- Upright wall between an extruder's open barrel step and its closed gearbox bay. x from the cabinet's left end, y from its front, z from the floor.
- The wall's face is at x 955. It closes the space from the front panel's inside, y 2, to the socket wall at y 510, and from the step at z 720 to the roof's underside at z 1178.
- Above z 940 the front panel leans back, to y 110 at z 1180.
- At the foot, the front panel's edge rises from x 860, z 720 to x 955, z 775; follow it.
- Step and socket wall meet in a 2 mm radius.
- A steel housing between barrel and gearbox passes through: y 162 to 338, z 780 to 943. It is pushed in from the left without touching.
- Water and powder on the step; no load beyond cleaning.
- 12 a year.

The wall has to keep spills out of the gearbox bay although a large housing passes through it. It carries nothing, so 2 mm sheet of 304 is enough: laser-cut, bent once, welded in and brushed.

The foot is a 30° ramp, bent from the same sheet, and follows the front panel's edge. It lifts the lower edge of the opening to about 53 mm above the step, so water lying there can't run through.

The window is 182 mm wide and reaches up to z 946. That leaves 3 mm beside and above the housing, enough to push it through. At the bottom the window runs through the bend, because a strip left there would stand close under the housing.

Left open, the gap round the housing, 3 mm beside and above it and 7 mm below, would let splashes, powder and water from the housing's top into the gearbox bay. So once the housing is bolted up, and before the barrel is in the way, the gap is closed all round from the step's side with silicone sealant over foam cord, 4 mm thick beside and above and 10 mm below. Beside and above, the sealant reaches at most 6 mm along the housing, because the housing's cover begins 8 mm from the wall. If the housing is ever taken out, the seal is cut and has to be renewed.

The front edge is cut to the inside of the front panel, slope included. The rear corner of the ramp's toe is snipped by 4 mm, so that it clears the radius between step and socket wall.

The part in build123d (millimetres):

```python
"""Bulkhead. The step's right wall with the ramp at its foot."""

import math
from build123d import *

LENGTH, DEPTH, TOP, SKIRT = 2400, 720, 1180, 125
DECK, KNEE, DESK_RUN = 720, 940, 110  # low step; foot of the sloping desk and how far it leans back
BULKHEAD_X, WALL_Y = 955, 510  # right and rear walls of the step
RAMP_RUN, RAMP_RISE = 95, 55
SKIN = 2
AXIS_Y, AXIS_Z = 250, 860
LANTERN_W = 176
LANTERN_Z = (-80, 83)
LANTERN_R = 4
LANTERN_GAP = 3  # to the window in the bulkhead; sealed with silicone over foam cord once the housing is in
CUT = Mode.SUBTRACT


def outline(*corners):
    """A polygon; a third number rounds that corner."""
    with BuildSketch() as sketch:
        with BuildLine():
            Polyline(*[corner[:2] for corner in corners], close=True)
        make_face()
        for u, v, radius in (corner for corner in corners if len(corner) == 3):
            fillet(sketch.vertices().sort_by_distance((u, v, 0))[0], radius)
    return sketch.sketch


def rounded(u0, u1, v0, v1, radius):
    with BuildSketch() as sketch:
        with Locations(((u0 + u1) / 2, (v0 + v1) / 2)):
            RectangleRounded(u1 - u0, v1 - v0, radius)
    return sketch.sketch


def folded(points, thickness):
    """The section of a bent sheet that lies to the right of a line; inside radius one thickness."""
    line = [Vector(*point) for point in points]
    ways = [(b - a).normalized() for a, b in zip(line, line[1:])]
    near, far = [], []
    for point, before, after in zip(line, ways[:1] + ways, ways + ways[-1:]):
        across = Vector(before.Y + after.Y, -before.X - after.X) * (thickness / (1 + before.dot(after)))
        bend = before.cross(after).Z
        radii = [(), ()] if abs(bend) < 1e-9 else [(thickness,), (2 * thickness,)][:: 1 if bend > 0 else -1]
        near.append((point.X, point.Y, *radii[0]))
        far.append((point.X + across.X, point.Y + across.Y, *radii[1]))
    return outline(*near, *reversed(far))


def across(axis, level):
    return {"X": Plane.YZ.offset(level), "Y": Plane.XZ.offset(-level), "Z": Plane.XY.offset(level)}[axis]


def prism(sketch, start, end, axis="Z", mode=Mode.ADD):
    extrude(across(axis, min(start, end)) * sketch, amount=abs(end - start), dir=getattr(Axis, axis).direction, mode=mode)


def desk_inside():
    """The room behind the front panel, across X."""
    lean = math.atan2(DESK_RUN, TOP - KNEE)
    knee, brow = KNEE - SKIN * math.tan(lean / 2), DESK_RUN + SKIN * math.tan(math.pi / 4 - lean / 2)
    return outline((SKIN, SKIRT), (DEPTH - SKIN, SKIRT), (DEPTH - SKIN, TOP - SKIN), (brow, TOP - SKIN, SKIN), (SKIN, knee, SKIN))


lift = SKIN * RAMP_RUN / math.hypot(RAMP_RUN, RAMP_RISE)
toe, window = BULKHEAD_X - RAMP_RUN + lift * RAMP_RUN / RAMP_RISE, LANTERN_W + 2 * LANTERN_GAP
with BuildPart() as part:
    prism(folded([(toe, DECK + lift), (BULKHEAD_X, DECK + RAMP_RISE), (BULKHEAD_X, TOP - SKIN)], SKIN), SKIN, WALL_Y, "Y")
    prism(desk_inside(), 0, LENGTH, "X", Mode.INTERSECT)
    prism(outline((toe - 1, WALL_Y - 4), (toe + 12, WALL_Y), (toe - 1, WALL_Y)), DECK, DECK + 20, mode=CUT)  # clears the deck's bend
    prism(rounded(AXIS_Y - window / 2, AXIS_Y + window / 2, DECK, AXIS_Z + LANTERN_Z[1] + LANTERN_GAP, LANTERN_R), BULKHEAD_X - 1, BULKHEAD_X + SKIN, "X", CUT)
    with Locations(Plane((BULKHEAD_X, AXIS_Y, DECK + RAMP_RISE), x_dir=(0, 1, 0), z_dir=(-RAMP_RISE, 0, RAMP_RUN))):
        Box(window, 4 * SKIN, 4 * SKIN, mode=CUT)  # the window runs through the bend

result = part.part
```
